A palm-size folding quadcopter needs its underside, 200,000 a year, closing at z = 11 mm against an upper shell whose four arm posts stand at x ±22, y ±23.5, with 3.1 mm tips at z = 8.3 that take 1.4 × 4 mm tapping screws with 2.7 mm heads (datum: the ground, midway between the posts). It carries a battery pack 22.6 mm wide, floor at z = 5.6, front at y = −17.4, which slides out toward +y, forms the body's tail behind a seam that runs from y = 31 in the middle to 27.7 at the sides, and has a pocket 7 mm wide, 3.3 long and 0.95 deep starting at y = 21; it also frames the lower half of an 8.8 × 5.6 mm nose plug (the camera blank), centred on z = 11, and backs it at y = −29.8. Each arm's eye spans z = 8.9 to 15.4 with a 3.8 mm radius lobe at its top, and must be held at both ends of a 135° swing against 2.4 mN·m; the arm takes 10 N upward or 20 N sideways 17.4 mm out, on stops in the upper shell that offer a 3.7 × 2.1 mm notch (open) and a 1.1 mm flange (folded) for help.

Posts, battery and arms all need something different from this piece, and one ABS moulding with 0.92 mm walls can give it without loose springs. Under each post a boss has a 0.5 mm deep recess for the tip, so the post is held at both ends, and a counterbored hole takes a screw from below.

Beside it a curved finger rises to z = 15.4, 1.4 mm thick at the root and 1.0 just below its bevelled tip. It stays bent by 0.25 mm at either end of the swing and by 0.45 on the lobe. The thumb's 20 × 17.4 = 348 N·mm is shared through a tooth, 3.5 mm long and 2 high, in the open notch, and a lug behind the folded flange.

The pack runs on two low rails between side guides that lead in at 30°. A tongue 11.5 mm wide and 13.7 long clicks 0.8 mm into its pocket; the 50° holding face lets go when the pack is pulled. Four skids end 1 mm above the ground, to catch a hard landing.

The part in build123d (millimetres):

```python
"""Lower shell. The underside, as far back as the seam where the battery pack's tail begins"""

import functools
import math
from build123d import *

WALL, SHELL = 0.9, 0.92  # the small mouldings, and the body's two halves
RIB = 0.9  # at its tip
DRAFT = 0.7  # degrees
LEAN = math.tan(math.radians(DRAFT))
CENTRED_UP = (Align.CENTER, Align.CENTER, Align.MIN)
BELLY_Z = 4.4
CHINE_Z = 6.2
PARTING_Z = 11
EAR_BOTTOM_Z = 5.8
ABOVE_Z = 26  # as far as this lies above the parting, the cut at the tail's seam reaches below it
BODY_PLAN = [(0, -32.2), (7.1, -31.5), (12.2, -26.1), (13.15, -21), (13.4, 5), (14.8, 21), (14.8, 25), (14.2, 31), (9, 36.2), (0, 36.9)]
BELLY_PLAN = [(0, -27.5), (6, -27), (10.6, -23.5), (11.7, -20), (11.8, 5), (13, 21), (13, 25), (12.4, 30.2), (8.2, 34.5), (0, 35.1)]
BODY_CORNER = 1.5
TAIL_SEAM = [(0, 31), (8.4, 30.2), (9.2, 30.4), (13.5, 27.9), (15.3, 27.6), (15.3, 40), (0, 41)]
SEAM_GAP = 0.07  # each side
PIVOT_X, PIVOT_Y = 22, 23.5
EAR_R, EAR_BEVEL, EAR_ROOT_X = 5.2, 0.55, 11
EAR_WAIST_ANGLE, EAR_END_ANGLE = 30, 20
TOE_IN, FOLD = 3.8, 135
CORNERS = {"front right": (-1, -1), "rear left": (1, 1), "front left": (1, -1), "rear right": (-1, 1)}  # as the craft flies
EAR_ROOF, EAR_FLOOR = 1.2, 1
POST_D = 3.3
POST_SPIGOT = 0.5
POST_TAPER = 0.08
ARM_Z, ARM_HEIGHT = PARTING_Z + 0.1, 4.3
ARM_TOP_Z = ARM_Z + ARM_HEIGHT
EAR_BOSS_R = 2.5
EAR_BOSS_Z = 8.8
POST_TIP_Z = EAR_BOSS_Z - POST_SPIGOT
FINGER_R, FINGER_T, FINGER_TIP_T, FINGER_NOSE_R = 3.3, 1.4, 1, 0.4  # the detent spring: its inner face and thickness at the root
FINGER_FILLET = 0.4  # round its root
FINGER_SPAN, FINGER_BEARING = 58, 88  # degrees; the bearing from the folded arm
FINGER_ROOT_Z, FINGER_TOP_Z = EAR_BOTTOM_Z + EAR_FLOOR, ARM_TOP_Z
OPEN_STOP = [(1.85, 2.4), (2.85, 4.3)]  # along and across the arm: this face pushes along the ear's wall, not across it
STOP_TOOTH, STOP_TOOTH_SETBACK = (3.5, 2), 0.03  # the lower ear's wall rises into the upper one's, and shares the open stop: long, high; behind the upper face
STOP_AT, STOP_FLANGE = 6.9, (3, 1.1)  # the ear's wall turns in along the folded arm: that flange's middle along the arm; long, thick
STOP_LUG, STOP_LUG_PLAY = (1.3, 1.9, 1.3), 0.1  # a lug of the lower ear backs the flange's free edge: wide, long, high
SKID_Y, SKID_Z, SKID_L = 16, 1, (6, 2.4)  # under the belly: they take a hard landing before the ears yield; length at root and tip
CLEAR_D = 1.55
COUNTERBORE_D = 3.1
PIVOT_SCREW_Z = POST_TIP_Z - WALL
ARM_ROOT_HALF = 4
ARM_TAPER = 0.08
BLANK_W = 8.8
BLANK_H = 5.6
BLANK_FLANGE_Y = -30.7
CELL_SIZE = (20, 35, 7.5)
CELL_FRONT_Y = -16
SLIDE_PLAY, RAIL_X, RAIL_H = 0.2, 7.5, 0.25
PACK_HALF, PACK_FRONT_Y = CELL_SIZE[0] / 2 + 0.4 + WALL, CELL_FRONT_Y - 0.5 - WALL
PACK_Z = BELLY_Z + SHELL + RAIL_H + 0.05
MOUTH_Y, MOUTH_ANGLE, GUIDE_H = 24, 30, 1.9  # the bay narrows at this angle as far as MOUTH_Y; the side guides run on from there
LATCH_ROOT_Y, LATCH_Y, LATCH_W, LATCH_SLOT = 11.4, 21, 11.5, 1  # a tongue of the belly, which the pack pulls on; it catches behind the cell
CATCH_W, CATCH_H, CATCH_LAND, CATCH_HOLD, CATCH_LEAD = 6, 0.8, 0.4, 50, 22  # the last two in degrees: the face that holds, and the lead-in
VENTS, VENT_SIZE = [(x, y) for x in (-5, -2.5, 0, 2.5, 5) for y in (-17.5, 1)], (1.5, 16.5)


def polar(radius, degrees):
    return radius * math.cos(math.radians(degrees)), radius * math.sin(math.radians(degrees))


def both_sides(points):
    return [(side * x, y) for x, y in points for side in (1, -1)]


def moved_in(half, by):
    """A half outline with every side moved inward."""
    ring = [Vector(-half[1][0], half[1][1]), *map(Vector, half), Vector(-half[-2][0], half[-2][1])]
    normals = [(b - a).normalized().rotate(Axis.Z, 90) for a, b in zip(ring, ring[1:])]
    return [tuple(p + (m + n) * (by / (1 + m.dot(n))))[:2] for p, m, n in zip(ring[1:], normals, normals[1:])]


def plan(half, z, inset=0.0, corner=0.0, corners=None):
    """A symmetric outline at height z: an arc across each end, straight sides, and all corners or only so many of the foremost rounded."""
    front, *right, rear = moved_in(half, inset)
    left = [(-x, y) for x, y in right]
    with BuildSketch(Plane.XY.offset(z)) as outline:
        with BuildLine():
            ThreePointArc(left[0], front, right[0])
            Polyline(right)
            ThreePointArc(right[-1], rear, left[-1])
            Polyline(left[::-1])
        make_face()
        if corner:
            fillet(outline.vertices().sort_by(Axis.Y)[:corners], corner)
    return outline.sketch.face()


def drafted(half, z0, z1, inset=0.0, corner=0.0, lean=LEAN):
    """A prism on an outline that narrows from z0 to z1."""
    with BuildPart() as prism:
        loft([plan(half, z0, inset, corner), plan(half, z1, inset + lean * abs(z1 - z0), corner)], ruled=True)
    return prism.part


def ear_plan(sx, sy, z, inset):
    radius = EAR_R - inset
    rim = [Vector(PIVOT_X, PIVOT_Y) + Vector(polar(radius, a)) for a in (EAR_WAIST_ANGLE - 90, 20, EAR_END_ANGLE + 90)]
    roots = [Vector(EAR_ROOT_X, p.Y - (p.X - EAR_ROOT_X) * math.tan(math.radians(a))) for p, a in ((rim[0], EAR_WAIST_ANGLE), (rim[2], EAR_END_ANGLE))]
    a, b, c, d, e = [(sx * p.X, sy * p.Y) for p in (*rim, *roots[::-1])]
    with BuildSketch(Plane.XY.offset(z)) as outline:
        with BuildLine():
            ThreePointArc(a, b, c)
            Polyline(c, d, e, a)
        make_face()
    return outline.sketch.face()


def ear(sx, sy, end_z, inset):
    """One ear from the parting up or down to end_z, with its bevelled edge."""
    way = math.copysign(1, end_z - PARTING_Z)
    side, deck, bevel = inset + LEAN * abs(end_z - PARTING_Z), inset * (EAR_ROOF if way > 0 else EAR_FLOOR) / SHELL, EAR_BEVEL - 0.2 * inset
    levels = [(PARTING_Z - way * inset, inset), (end_z - way * (deck + bevel), side), (end_z - way * deck, side + bevel)]
    with BuildPart() as lug:
        loft([ear_plan(sx, sy, z, by) for z, by in levels], ruled=True)
    return lug.part


@functools.cache
def lower_skin(inset):
    """The body below the parting"""
    levels = [(BODY_PLAN, PARTING_Z + inset, inset), (BODY_PLAN, CHINE_Z + 0.8 * inset, inset + 0.12), (BELLY_PLAN, BELLY_Z + inset, 0.45 * inset)]
    with BuildPart() as skin:
        loft([plan(*level, BODY_CORNER) for level in levels], ruled=True)
        add([ear(sx, sy, EAR_BOTTOM_Z, inset) for sx, sy in CORNERS.values()])
    return skin.part


def behind_seam(way, inset):
    """All behind the tail's seam, above (way 1) or below (way -1) the parting."""
    return drafted(TAIL_SEAM, PARTING_Z - way, PARTING_Z + way * (ABOVE_Z - PARTING_Z), inset)


def pivot(sx, sy):
    return Vector(sx * PIVOT_X, sy * PIVOT_Y)


def heading(sx, sy, turned=0):
    """Of an arm, in degrees from +x, when it is opened by so many degrees."""
    return -sy * 90 - sx * sy * (TOE_IN - turned)


def on_arm(sx, sy, along, outward, z=0, turned=0):
    """A point so far along an arm and so far to the side that it opens to."""
    return pivot(sx, sy) + Vector(along, sx * sy * outward, z).rotate(Axis.Z, heading(sx, sy, turned))


def arm_half_width(along):
    return ARM_ROOT_HALF - ARM_TAPER * along


def behind_open_stop(sx, sy, start, end, high, draft):
    """Across the ear's wall, standing on the parting: from start to end behind the face of the open stop."""
    inner, outer = (on_arm(sx, sy, *point, PARTING_Z, FOLD) for point in OPEN_STOP)
    with BuildPart() as room:
        with BuildSketch(Plane(outer, x_dir=(outer - inner).rotate(Axis.Z, sx * sy * 90), z_dir=(0, 0, 1))):
            with Locations(((start + end) / 2, 0)):
                Rectangle(end - start, 3)
        extrude(amount=high, taper=draft)
    return room.part


def block(x, y, z0, z1, wide, long):
    """A rib or a window of that size at its tip z1, which grows toward its root z0."""
    with BuildPart() as rib:
        for z, more in ((z0, 2 * LEAN * abs(z1 - z0)), (z1, 0)):
            with BuildSketch(Plane((x, y, z))):
                Rectangle(wide + more, long + more)
        loft(ruled=True)
    return rib.part


def pin(x, y, z0, z1, radius):
    """A boss or a core pin with that radius at its tip z1, which grows toward its root z0."""
    with BuildPart() as boss:
        with Locations(Plane((x, y, z0), z_dir=(0, 0, z1 - z0))):
            Cone(radius + LEAN * abs(z1 - z0), radius, abs(z1 - z0), align=CENTRED_UP)
    return boss.part


def nose_window(way, reach=3.4):
    return block(0, BLANK_FLANGE_Y + 0.2 - reach / 2, PARTING_Z, PARTING_Z + way * (BLANK_H / 2 + 0.05), BLANK_W + 0.12, reach)


def finger_faces(z):
    """The radii of the detent finger's inner and outer face at that height."""
    inner = FINGER_R + LEAN * (z - FINGER_ROOT_Z)
    return inner, inner + FINGER_T + (FINGER_TIP_T - FINGER_T) * (z - FINGER_ROOT_Z) / (FINGER_TOP_Z - FINGER_ROOT_Z)


def finger_half_span(z):
    return FINGER_SPAN / 2 + math.degrees(LEAN * (FINGER_TOP_Z - z) / FINGER_R)


def detent_finger():
    """About the pivot, centred on +x: a curved, tapered leaf, with a fillet at its root and a lead-in for the cam at its tip"""
    with BuildPart() as finger:
        for z, lead_in in ((FINGER_ROOT_Z - EAR_FLOOR / 2, 0), (FINGER_TOP_Z - 0.35, 0), (FINGER_TOP_Z, 0.2)):
            (inner, outer), half = finger_faces(z), finger_half_span(z) - math.degrees(lead_in / FINGER_R)
            with BuildSketch(Plane.XY.offset(z)) as section:
                with BuildLine():
                    arcs = [CenterArc((0, 0), radius, -half, 2 * half) for radius in (inner + lead_in, outer)]
                    for end in (0, 1):
                        Line(arcs[0] @ end, arcs[1] @ end)
                make_face()
                fillet(section.vertices(), FINGER_NOSE_R - lead_in / 2)
        loft(ruled=True)
        with Locations((FINGER_R + FINGER_T / 2, 0, FINGER_ROOT_Z)):  # a patch of the ear's floor
            Box(3.4, 5.8, EAR_FLOOR / 2, align=(Align.CENTER, Align.CENTER, Align.MAX))
        fillet(finger.faces().filter_by_position(Axis.Z, FINGER_ROOT_Z - 0.01, FINGER_ROOT_Z + 0.01)[0].inner_wires()[0].edges(), FINGER_FILLET)
    return finger.part


def stop_lug(sx, sy):
    """It stands in the lower ear, and reaches up behind the folded stop"""
    wide, long, high = STOP_LUG
    middle = arm_half_width(STOP_AT) + STOP_FLANGE[1] + STOP_LUG_PLAY + long / 2
    with BuildPart() as lug:
        with Locations(Location(pivot(sx, sy), (0, 0, heading(sx, sy)))):
            add(block(STOP_AT, -sx * sy * middle, EAR_BOTTOM_Z + EAR_FLOOR / 2, PARTING_Z + high, wide, long))
            add(block(STOP_AT, -sx * sy * (middle - 2), EAR_BOTTOM_Z + EAR_FLOOR / 2, PARTING_Z - STOP_LUG_PLAY, RIB, 3))  # its web to the ear's wall
        chamfer(lug.edges().group_by(Axis.Z)[-1], 0.3)
    return lug.part


def stop_tooth(sx, sy):
    """The lower half of the open stop, with a lead-in for the arm's shoulder"""
    long, high = STOP_TOOTH
    with BuildPart() as tooth:
        add(behind_open_stop(sx, sy, STOP_TOOTH_SETBACK, long, high, DRAFT))
        chamfer(tooth.edges().group_by(Axis.Z)[-1], 0.2)
        loft([ear_plan(sx, sy, PARTING_Z + up, LEAN * up) for up in (0, high)], ruled=True, mode=Mode.INTERSECT)
        loft([ear_plan(sx, sy, PARTING_Z + up, SHELL - LEAN * up) for up in (0, high)], ruled=True, mode=Mode.SUBTRACT)
    return tooth.part


def catch_profile():
    """y and z round the latch's catch. The face that holds meets the edge of the pack's pocket at LATCH_Y."""
    floor, top = BELLY_Z + SHELL - 0.1, PACK_Z + CATCH_H
    hold, lead = (math.tan(math.radians(angle)) for angle in (CATCH_HOLD, CATCH_LEAD))
    crest = LATCH_Y + CATCH_H / hold
    return [(LATCH_Y - (PACK_Z - floor) / hold, floor), (crest + CATCH_LAND + (top - floor) / lead, floor), (crest + CATCH_LAND, top), (crest, top)]


def latch_tip_y():
    return catch_profile()[1][0] + 0.1


floor, guide_x = BELLY_Z + SHELL, PACK_HALF + SLIDE_PLAY + RIB / 2
tongue = latch_tip_y() - LATCH_ROOT_Y
with BuildPart() as fittings:
    for side in (1, -1):  # a slanted rib leads the pack onto each unbroken side guide
        add(block(side * guide_x, (CELL_FRONT_Y + MOUTH_Y) / 2, floor - 0.3, PACK_Z + GUIDE_H, RIB, MOUTH_Y - CELL_FRONT_Y + 0.6))
        with Locations(Location((side * (guide_x + 0.1), MOUTH_Y), (0, 0, -side * MOUTH_ANGLE))):
            add(block(0, 2.5, floor - 0.3, PARTING_Z, RIB + 0.15, 5))
    for x, y in both_sides([(RAIL_X, PACK_FRONT_Y - 1.13)]):  # the pack's stops
        add(block(x, y, floor - 0.3, PACK_Z + 2, RIB + 0.3, 2.1))
    for x, y in both_sides([(BLANK_W / 2 + 0.3, BLANK_FLANGE_Y + WALL + 0.95)]):  # behind the camera blank
        add(block(x, y, floor - 0.3, PARTING_Z - 1, RIB + 0.3, 1.75))
    with Locations([(x, y, floor - 0.3) for x, y in both_sides([(RAIL_X, (PACK_FRONT_Y + TAIL_SEAM[1][1]) / 2 - 0.5)])]):
        Box(RIB, TAIL_SEAM[1][1] - PACK_FRONT_Y - 1, RAIL_H + 0.3, align=CENTRED_UP)
    add(lower_skin(SHELL * 0.7), mode=Mode.INTERSECT)
with BuildPart() as shell:
    add(lower_skin(0))
    add(lower_skin(SHELL), mode=Mode.SUBTRACT)
    add(fittings.part)
    add([behind_seam(-1, -SEAM_GAP), nose_window(-1)], mode=Mode.SUBTRACT)
    for sx, sy in CORNERS.values():
        x, y, _ = pivot(sx, sy)
        add(pin(x, y, EAR_BOTTOM_Z + SHELL / 2, EAR_BOSS_Z, EAR_BOSS_R))
        add(pin(x, y, EAR_BOTTOM_Z, PIVOT_SCREW_Z, COUNTERBORE_D / 2 - 0.05), mode=Mode.SUBTRACT)
        with Locations((x, y, EAR_BOSS_Z)):
            CounterBoreHole(CLEAR_D / 2, POST_D / 2 - POST_TAPER / 2, POST_SPIGOT, 2)
        with Locations(Location((x, y), (0, 0, heading(sx, sy, -FINGER_BEARING)))):
            add(detent_finger())
        add([stop_lug(sx, sy), stop_tooth(sx, sy)])
    with BuildSketch(Plane.XY.offset(BELLY_Z - 1)):
        with Locations((0, LATCH_ROOT_Y)):  # the slot round the latch's tongue
            Rectangle(LATCH_W + 2 * LATCH_SLOT, tongue + LATCH_SLOT, align=(Align.CENTER, Align.MIN))
            Rectangle(LATCH_W, tongue, align=(Align.CENTER, Align.MIN), mode=Mode.SUBTRACT)
        with Locations(VENTS):
            SlotOverall(VENT_SIZE[1], VENT_SIZE[0], rotation=90)
    extrude(amount=SHELL + 1.1, mode=Mode.SUBTRACT)
    with BuildSketch(Plane.YZ):
        Polygon(*catch_profile(), align=None)
    extrude(amount=CATCH_W / 2, both=True)
    for x, y in both_sides([(RAIL_X + 1, SKID_Y), (RAIL_X + 1, -SKID_Y)]):
        for z, long, wide in ((BELLY_Z + 0.1, SKID_L[0], RIB + 0.3), (SKID_Z, SKID_L[1], RIB + 0.1)):
            with BuildSketch(Plane((x, y, z))):
                SlotOverall(long, wide, rotation=90)
        loft(ruled=True)

result = shell.part
```
